Four upright posts guide the lifting platform of a 600 kg AGV. Each needs a foot that holds it upright on the base plate. Heights are from the foot's seat on that plate, in mm.

- Post: ground shafting, 30 in diameter, to be held without play.
- Base plate: steel, 11 thick at the seat, with a 44.5 hole under the post and four M6 threads on a 60 circle. Nothing may hang below the plate.
- A guide sleeve of 48 outside comes down the post to 21 above the seat. A buffer ring, 29 × 48 and 5 thick, must lie under it there.
- An off-centre rack bends each post with up to 370 N m at the foot.
- 1,200 feet a year, indoors.

The post is pressed in, since clearance at the foot would grow into lean at the top. The bore is 0.05 under the post and 25 long. It can only be that deep because a 44 mm spigot sinks 11 mm into the base plate's hole, flush with the underside. A 2 mm lip at its bottom stops the post.

Where the wall is thinnest, 30 inside 44, the press fit alone gives a pressure of about 94 MPa and a hoop stress near 257 MPa. The 370 N m adds up to 118 MPa of pressure at the bore's ends. Hence 42CrMo4 instead of mild steel.

The flange is 72 across for the four M6 screws. Its top lies at 16, so the 5 mm buffer ends at 21, where the sleeve lands. The screw heads pass 1 mm outside the sleeve.

All faces are round, so it is turned in two chuckings, then drilled and blackened.

The model, in CadQuery:

```python
"""Post foot. z = 0 is its seat on the base plate."""

import cadquery as cq

CLEARANCE = 28
BASE_T = 12
BASE_TOP = CLEARANCE + BASE_T
LIFT_SINK = 1
LIFT_Z = BASE_TOP - LIFT_SINK
POST_D = 30
FOOT_FLANGE, FOOT_SPIGOT, FOOT_LIP, FOOT_PCD, FOOT_PRESS = (72, 16), (44, 11), (25, 2), 60, 0.05  # diameters and heights of a post's foot
POST_LOW = LIFT_Z - FOOT_SPIGOT[1] + FOOT_LIP[1]
CLEAR = {3: 3.4, 4: 4.5, 5: 5.5, 6: 6.6, 8: 9, 10: 11, 12: 13}


def turned(*profile):
    """A solid of revolution about z from (radius, z) corners."""
    return cq.Workplane("XZ").polyline(profile).close().revolve(360, (0, 0, 0), (0, 1, 0))


(flange, top), (spigot, deep), bore, floor = FOOT_FLANGE, FOOT_SPIGOT, (POST_D - FOOT_PRESS) / 2, POST_LOW - LIFT_Z
foot = (
    turned((FOOT_LIP[0] / 2, -deep), (spigot / 2 - 1, -deep), (spigot / 2, 1 - deep), (spigot / 2, 0), (flange / 2, 0), (flange / 2, top),
           (bore + 1, top), (bore, top - 1), (bore, floor), (FOOT_LIP[0] / 2, floor))
    .faces(">Z").workplane(origin=(0, 0, top))
    .polarArray(FOOT_PCD / 2, 45, 360, 4)
    .hole(CLEAR[6])
)

result = foot
```
